A rocker compresses the closing spring of our circuit breaker, and this pin passes the force from one to the other.

The rocker is two plates, 6 mm thick, which must stay 47 mm apart between their inner faces and swing as one. Each has a 10 mm hole for the pin, 42 mm from the rocker's pivot. They swing 27.7°, evenly to both sides of square to the spring.

Between them, on the middle plane, lies the spring's guide, a 6 mm bar with a slot 13.4 mm wide in which the pin travels. The spring's seat, a disc of 43 mm slit for the guide, bears on the pin at both sides of the bar with up to 2,820 N in all, and the pin turns against it.

The frame's side plates are 68 mm apart inside. Expect 12,000 cycles with grease, and order for 3,000 breakers a year.

Besides carrying the spring, the pin has to make one rigid rocker out of two loose plates. So it is stepped: a 12 mm middle, 47 mm long, whose shoulders set the plates' distance, and a 10 mm spigot at each end, 6 mm long, pressed into its plate. The ends finish flush, at 59 mm overall, well inside the frame.

The seat loads each half with 1,410 N, centred about 12 mm from the middle; the plates carry it at 26.5 mm. That bends the pin with 1,410 × 14.2 = 20 N m, or 120 MPa at 12 mm diameter.

A thicker middle would crowd the slot. The pin's path rises by 42 × (1 − cos 13.9°) = 1.2 mm over its swing, and 12 in 13.4 mm leaves room for that.

It is turned from 42CrMo4, hardened and ground, because the seat rubs on it under full load at every cycle.

The part in CadQuery (millimetres):

```python
"""Rocker pin."""

import cadquery as cq

RUN, TIGHT = 0.06, 0.03  # off a shaft that runs, onto one that is pressed
SPRING_PIN = 12
ROCKER_T = 6
ROCKER_X = 23.5
PIVOT_D = 10

edge = 0.4
half = ROCKER_X
spigot = PIVOT_D + TIGHT
length = ROCKER_T

pin = (
    cq.Workplane("XY")
    .cylinder(2 * (half + length), spigot / 2)
    .faces("|Z")
    .edges()
    .chamfer(edge)
    .union(cq.Workplane("XY").cylinder(2 * half, (SPRING_PIN - RUN) / 2))
)

result = pin
```
